Design the door leaf of an outdoor control cabinet. It carries the operator's buttons and keeps spray out. Positions are in mm from the middle of the opening, x right, z up, with depth behind the cabinet's front face.

- Opening: 528 x 432.
- Rubber frame glued behind the opening: 523 x 427 inside, from 1.5 to 5.5 deep. It must press on the door's sides all round.
- Two 5 mm hinge pins, from above and below, at x -248 and 11 deep.
- A stop lip beside the lock, 20.1 deep.
- Ten 22 mm push buttons at x -110, -51, 8, 67 and 126, on z -42 and -120; one 22 mm lock at (234, -5).
- Four square bars, 4.7 x 4.7 x 20, will be welded in to close the corners.
- An M6 earth stud will be welded to the back of the face at (-190, -170).

The load is a thumb on a button. We build 60 cabinets a year.

The seal presses on the door's sides, so the leaf has to be a tray and not a flat plate. I make it from one laser-cut blank of 1.52 mm DC01, bent on four sides. It is powder coated only after the corner bars and the earth stud are welded in, and the stud is masked so that its cable lug touches bare metal. The model still lacks the four bars and the stud.

A hand grips the flanges' rear edges when the door is open, and laser cutting leaves them sharp. I break them by 0.25 mm on both sides before coating. That leaves a flat of 1.02 mm to meet the stop lip.

It measures 524 x 428 mm. That leaves 2 mm to the opening and presses 0.5 mm into the rubber on each side. The flanges are 20 mm deep, so they meet the stop lip, and they stiffen the thin face against a push on the buttons.

The top and bottom flanges also carry the hinge pins, in 5.3 mm holes, so no separate hinge is needed.

Each corner is notched 4.7 mm square. The bends end there without colliding, their outer radius being 3.1 mm, and the square bars fill the notches.

The buttons and the lock share one hole size, 22.3 mm.

CAD program (CadQuery, mm):

```python
"""Door."""

import cadquery as cq


def row(count, pitch, middle=0):
    return [middle + (k - (count - 1) / 2) * pitch for k in range(count)]


def grid(xs, ys):
    return [(x, y) for x in xs for y in ys]


T1 = 1.52
DOOR = (524, 428)
DOOR_DEEP = 20
HINGE_IN = (14, 11)
DOOR_CORNER = 4.7
EDGE_BREAK = 0.25  # on the cut edges that a hand meets
BUTTONS, LOCK = grid(row(5, 59, 8), (-42, -120)), (234, -5)


def folded(width, length, t, r):
    """A channel of sheet along z, open towards +y, bent with inner radius r."""
    outside = (
        cq.Workplane("XY")
        .box(width, DOOR_DEEP, length, centered=(True, False, True))
        .edges("|Z and <Y")
        .fillet(r + t)
    )
    inside = (
        cq.Workplane("XY")
        .box(width - 2 * t, DOOR_DEEP, length, centered=(True, False, True))
        .edges("|Z and <Y")
        .fillet(r)
        .translate((0, t, 0))
    )
    return outside.cut(inside)


HINGE = (HINGE_IN[0] - DOOR[0] / 2, HINGE_IN[1])


def make_door():
    """A shallow tray, its face at y = 0."""
    w, h, corner = DOOR[0] / 2, DOOR[1] / 2, DOOR_CORNER
    sides = folded(2 * w, 2 * (h - corner), T1, 1.6)
    ends = folded(2 * h, 2 * (w - corner), T1, 1.6).rotate((0, 0, 0), (0, 1, 0), 90)
    hinge = cq.Workplane("XY", origin=(*HINGE, -h)).circle(5.3 / 2).extrude(2 * h)
    holes = cq.Workplane("XZ").pushPoints([*BUTTONS, LOCK]).circle(22.3 / 2).extrude(-T1)
    return (
        sides.union(ends)
        .cut(hinge)
        .cut(holes)
        .faces(">Y")  # the flanges' rear ends; their short edges are welded to the corner bars
        .edges()
        .filter(lambda edge: edge.Length() > DOOR_DEEP)
        .chamfer(EDGE_BREAK)
    )


result = make_door()
```
